- The nut clamps a flared 12 mm tube on an elbow's nose and makes the clicks that tell the fitter it is tight.
- All positions run along the tube's axis from the elbow's collar face, with the nut at its stop.
- Click ring: 22.8 mm across, 0 to 3 mm; the nut stops on its end. Two opposite lugs reach 12.2 mm radius and 1.1 mm from the datum. Each can yield 0.4 mm. The nut must meet them 0.6 mm before its stop.
- Elbow: plain 19 mm bead up to 3.8 mm, then M19 × 1.5 thread to 14.3 mm. Nose with flare, up to 16 mm across, ends near 24 mm.
- Loose thrust ring: 16 mm across, 24.0 to 27.2 mm; the nut pushes its far face.
- Load: 385 N at the first click, 780 N at the stop; joint stiffness 1,100 N/mm up to about 500 N.
- Turned by gloved hand or wrench; 32 mm across at most.
- Acid fumes, 150 °C. Yearly need: 30,000.

Fumes and 150 °C suit PFA. The nut is moulded over a threaded core that unscrews, so the inside only steps down toward the tube hole.

Fourteen teeth, 2.5 mm long, stand on the rim. An even number presses both lugs together, and the clicks come 1.5 / 14 = 0.107 mm apart, or about 118 N. The teeth's inner faces overlap the lugs by 0.4 mm, and their square ends make the first click a full one.

The thread starts 1.5 mm inside the rim, behind a lead that clears the bead. A close bore, 16.5 narrowing to 16.3 mm, then backs the flare and guides the thrust ring.

The end wall is 3.5 mm thick, with a flared mouth round the 12.4 mm tube hole. At the outer edge of the ring's contact 2.65 mm remains: 780 / (2π × 7.65 × 2.65) = 6 MPa in shear.

Six ribs, 27.6 mm across, take a hook wrench and hold the nut while the core unscrews.

The part in FreeCAD (millimetres):

```python
"""Nut. Z = 0 is its rim, 3 mm from the elbow's collar face with the nut at its stop; +Z runs toward the tube hole."""

import FreeCAD as App
import Part
from FreeCAD import Vector
from math import cos, radians, sin, tan

DRAFT, FINE_DRAFT = 1, 0.6
PLAY = 0.3
ROOT_R = 0.5  # inside corners under load
TUBE_D = 12
THREAD_D = 19
THREAD_CHAMFER = 1
NUT_D, NUT_L, NUT_WALL = 26, 27.7, 3.5
NUT_CHAMFER, NUT_ROUND = 2, 1.5
NUT_HOLE, NUT_MOUTH = TUBE_D + 0.4, 2.3
NUT_THREAD_L, NUT_LEAD, NUT_LEAD_L = 13.5, 0.4, 1.5  # the lead clears the body's bead
RIBS, RIB_D, RIB_L, RIB_RAMP = 6, 27.6, 12.5, 3
RIM_L, GROOVE_W, GROOVE_FLANK = 3.5, 7.5, 60
TEETH, TOOTH_CIRCLE, TOOTH_L, TOOTH_W = 14, 25.2, 2.5, 1.8
TOOTH_ROUND, TOOTH_DRAFT = 0.5, 2  # their ends are square, so that the first click is a full one
IMPACT_D = 16
ORIGIN, AXIS = Vector(0, 0, 0), Vector(0, 0, 1)


def lean(length, angle=DRAFT):
    return length * tan(radians(angle))


NUT_FLOOR = NUT_L - NUT_WALL


def turned(*points):
    """Solid of revolution from the (radius, height) points of its half section."""
    section = [Vector(r, 0, z) for r, z in points]
    return Part.Face(Part.makePolygon(section + section[:1])).revolve(ORIGIN, AXIS, 360)


def around(shape, count, start_angle=0):
    return [shape.rotated(ORIGIN, AXIS, start_angle + i * 360 / count) for i in range(count)]


def nut_room():
    """Inside of the nut: thread, a close bore that backs the flare and guides the impact ring, and the tube hole up to its mouth."""
    thread, pocket, hole = THREAD_D / 2, (IMPACT_D + PLAY) / 2, NUT_HOLE / 2
    room = turned((0, 0), (thread + NUT_LEAD, 0), (thread, NUT_LEAD_L), (thread, NUT_THREAD_L),
                  (pocket + lean(NUT_FLOOR - NUT_THREAD_L, FINE_DRAFT), NUT_THREAD_L + THREAD_CHAMFER), (pocket, NUT_FLOOR),
                  (hole + lean(NUT_WALL - NUT_MOUTH), NUT_FLOOR), (hole, NUT_L - NUT_MOUTH), (0, NUT_L - NUT_MOUTH))
    corner = [e for e in room.Edges if e.isClosed() and abs(e.Curve.Radius - pocket) < 0.01]
    return room.makeFillet(ROOT_R, corner)


barrel, band, ramp_end = NUT_D / 2, RIB_D / 2, RIB_L + RIB_RAMP
end = barrel - lean(NUT_L - NUT_CHAMFER, FINE_DRAFT)


def groove_outline(z, grow):
    """Trapezoid across the band, wide side out, with every side moved out by grow."""
    inner, outer = 2 * barrel - band - grow, band + grow
    flank = radians(GROOVE_FLANK)
    wide = GROOVE_W / 2 + grow / sin(flank) + grow / tan(flank)
    narrow = wide - (outer - inner) / tan(flank)
    return Part.makePolygon([Vector(inner, -narrow, z), Vector(outer, -wide, z), Vector(outer, wide, z),
                             Vector(inner, narrow, z), Vector(inner, -narrow, z)])


def tooth_outline(z, inset):
    """Rounded square on the tooth circle, with every side moved in by inset."""
    half, radius = TOOTH_W / 2 - inset, TOOTH_ROUND - inset
    flat = half - radius
    middle = flat + radius * cos(radians(45))
    edges = []
    for i in range(4):
        turn = App.Rotation(AXIS, 90 * i)
        a, b, c, d = [turn.multVec(Vector(x, y, 0))
                      for x, y in ((half, -flat), (half, flat), (middle, middle), (flat, half))]
        edges += [Part.makeLine(a, b), Part.Arc(b, c, d).toShape()]
    return Part.Wire(edges).translated(Vector(TOOTH_CIRCLE / 2, 0, z))


# Raised band, grooved into ribs for the hook wrench
ribs = turned((0, 0), (band, 0), (band - lean(RIB_L, FINE_DRAFT), RIB_L), (barrel - lean(ramp_end), ramp_end), (0, ramp_end))
groove = Part.makeLoft([groove_outline(RIM_L, 0), groove_outline(RIM_L + ramp_end, lean(ramp_end))], True, True)
ribs = ribs.cut(around(groove, RIBS, 180 / RIBS))

# Barrel, with a blended chamfer at its end
body = turned((0, 0), (barrel, 0), (end, NUT_L - NUT_CHAMFER), (end - NUT_CHAMFER, NUT_L), (0, NUT_L))
chamfer_edges = [e for e in body.Edges if e.isClosed() and e.BoundBox.ZMin > NUT_L - NUT_CHAMFER - 0.1]
body = body.makeFillet(NUT_ROUND, chamfer_edges)

# Teeth that click over the ring's lugs
tooth = Part.makeLoft([tooth_outline(-TOOTH_L, lean(TOOTH_L, TOOTH_DRAFT)), tooth_outline(0, 0)], True, True)
nut = body.fuse([ribs] + around(tooth, TEETH)).removeSplitter()
nut = nut.cut(nut_room())

# Mouth of the tube hole
mouth = Part.makeCone(NUT_HOLE / 2, NUT_HOLE / 2 + NUT_MOUTH, NUT_MOUTH, Vector(0, 0, NUT_L - NUT_MOUTH))
nut = nut.cut(mouth).removeSplitter()

result = nut
Part.show(result)
```
